- A small floor that closes a drone's fin just below the rudder.
- Datum: boom axis for Z; X aft from the rudder's hinge line.
- Post ahead of it: 3 thick, rear face at X -0.5, about 10.6 wide here.
- Rudder: lower end at Z 46, swings ±25°, needs 1 mm of clearance.
- Fin skins: 1 mm on each side. The clear width inside is 10.9 at the post and about 4 at X 29; the trailing edge is at X 46.
- Load: fingers that grip the fin; almost none in flight.
- 150 a year.

Without a floor the two skins would be loose flaps under the rudder, and a grip there would pinch them into its path. Any stiff flat piece cures that. I take 3 mm birch plywood, laser-cut, because it bonds well along its edges.

Its upper face lies at Z 45, which leaves the rudder its 1 mm. The sides follow the skins' inside with 0.16 mm for epoxy.

A tenon 4 mm wide goes right through the 3 mm post. It sets the rib's height and squareness before the second skin goes on, when nothing else would hold it.

The rib runs 29.5 mm aft of the post and stops 17 mm short of the trailing edge. There it is still nearly 4 mm wide; beyond that the skins close up on each other and need no spacer.

The model, in build123d:

```python
"""Fin rib. X runs aft from the aircraft's nose, with the rudder's hinge line at 1382; z = 0 is the middle of the rib's thickness, 43.5 above the boom axis."""

import math
from build123d import *

TAIL_WALL = 1
BOND = 0.16  # epoxy between a skin and what is bonded to it
PLY = 3
TAIL_SIDE = [(0, 0), (1.5, 1.7), (7, 3.6), (18, 5.1), (32, 5.6), (48, 5.25), (62, 4.37), (74, 2.99), (86, 1.61), (100, 0)]
EDGE = 1.1  # half the thickness of a trailing edge
RIB_END = 17  # ribs stop so far ahead of it
FIN = dict(lead=[(240, 1293), (130, 1260), (80, 1239), (52, 1216), (30, 1186), (0, 1176), (-30, 1212), (-60, 1268), (-140, 1315), (-260, 1362)],
           trail=(1428, 0), top=TAIL_SIDE, bottom=TAIL_SIDE, wall=TAIL_WALL, both_ways=False)
FIN_AXES = Rot(90, 0, 0)  # the fin's span is Z, its top side the left
RUDDER = dict(on=FIN, axes=FIN_AXES, hinge=((1382, 46), (1382, 198)), horn=125, cover=16.8, throw=25)
HINGE_GAP = 0.5
END_GAP = 1
WEB_TENON = 4


def faired(table, at):
    """The table's values at a place, on curves that never overshoot and that leave the first row as a round end does."""
    run = [math.sqrt(abs(row[0] - table[0][0])) for row in table]
    s = math.sqrt(max((at - table[0][0]) * math.copysign(1, table[1][0] - table[0][0]), 0))
    k = min(sum(r <= s for r in run), len(run) - 1) - 1
    step, values = run[k + 1] - run[k], []
    t = (s - run[k]) / step
    for col in range(1, len(table[0])):
        rate = lambda i: (table[i + 1][col] - table[i][col]) / (run[i + 1] - run[i])
        rates = [(rate(max(i - 1, 0)), rate(min(i, len(run) - 2))) for i in (k, k + 1)]
        p, q = (2 * a * b / (a + b) if a * b > 0 else 0 for a, b in rates)
        values.append((1 - t) ** 2 * ((1 + 2 * t) * table[k][col] + t * step * p) + t * t * ((3 - 2 * t) * table[k + 1][col] + (t - 1) * step * q))
    return values


def spread(a, b, count):
    return [a + (b - a) * k / (count - 1) for k in range(count)]


def polar(r, degrees):
    return r * math.cos(math.radians(degrees)), r * math.sin(math.radians(degrees))


ROLL = [polar(1, a)[::-1] for a in range(-24, 91, 6)]  # a ball that rolls along the inside of a skin


def chord(surface, y):
    """Stations of the leading and the trailing edge."""
    return faired(surface["lead"], abs(y) if surface["both_ways"] else y)[0], surface["trail"][0] + surface["trail"][1] * y


def lean(surface, y):
    """How much further along X a wall reaches where the leading edge is swept."""
    return min(math.hypot(1, chord(surface, y + 0.5)[0] - chord(surface, y - 0.5)[0]), 8)


def skin_z(surface, x, y, side=1, inset=0):
    """Height of a flying surface's top (side 1) or bottom (-1), so far inside its face."""
    lead, trail = chord(surface, y)
    table, reach = surface["top" if side > 0 else "bottom"], inset * lean(surface, y)

    def face(x):
        u = max(x - lead, 0) / (trail - lead)
        return faired(table, 100 * u)[0] * (trail - lead) / 100 + EDGE * math.tanh(5 * math.sqrt(u))

    return side * (min(face(x - reach * s) - inset * c for s, c in ROLL) if inset else face(x))


def foil(surface, y, side, inset=0):
    """Points (x, z) along one side of a section, from the nose aft."""
    lead, trail = chord(surface, y)
    lead, trail = lead + inset * lean(surface, y), trail - inset
    places = [lead + (trail - lead) * t * t * (1.5 - t / 2) for t in spread(0, 1, 22)]
    return [(lead, 0)] + [(x, side * max(side * skin_z(surface, x, y, side, inset), 0.05)) for x in places[1:]]


def panel(xs, ys, radius=0):
    """A rectangle between limits."""
    with BuildSketch() as sketch:
        with Locations((sum(xs) / 2, sum(ys) / 2)):
            sizes = abs(xs[1] - xs[0]), abs(ys[1] - ys[0])
            RectangleRounded(*sizes, radius) if radius else Rectangle(*sizes)
    return sketch.sketch.face()


def about(middle, size):
    return middle - size / 2, middle + size / 2


def mid(thickness):
    """The plane to extrude from, so that a flat piece lies evenly about z = 0."""
    return Plane.XY.offset(-thickness / 2)


def outline_of(*runs):
    """A face inside runs of points; each run is a fair curve, and straight edges join their ends."""
    edges = []
    for run, after in zip(runs, runs[1:] + runs[:1]):
        if len(run) > 1:
            edges.append(Edge.make_spline([Vector(p) for p in run], parameters=list(range(len(run)))) if len(run) > 2 else Edge.make_line(*run))
        if (Vector(run[-1]) - Vector(after[0])).length > 1e-6:
            edges.append(Edge.make_line(run[-1], after[0]))
    face = Face(Wire(edges))
    return face if face.normal_at().Z > 0 else -face


def foil_outline(surface, y, inset):
    """A section as (X, Z)."""
    return outline_of(foil(surface, y, 1, inset)[::-1] + foil(surface, y, -1, inset)[1:])


def rib_outline(surface, y, start=0, end=None, thick=PLY, wall=None):
    far = y + math.copysign(thick / 2, y)
    return (foil_outline(surface, far, (wall or surface["wall"]) + BOND) & panel((start, end or chord(surface, far)[1] - RIB_END), (-50, 50))).face()


def post_x():
    return RUDDER["hinge"][0][0] - HINGE_GAP - PLY / 2


def fin_rib_z():
    return RUDDER["hinge"][0][1] - END_GAP - PLY / 2


with BuildPart() as part:
    with BuildSketch(mid(PLY)):
        add([rib_outline(FIN, fin_rib_z(), post_x() + PLY / 2), panel(about(post_x(), PLY), about(0, WEB_TENON))])
    extrude(amount=PLY)

result = part.part
```
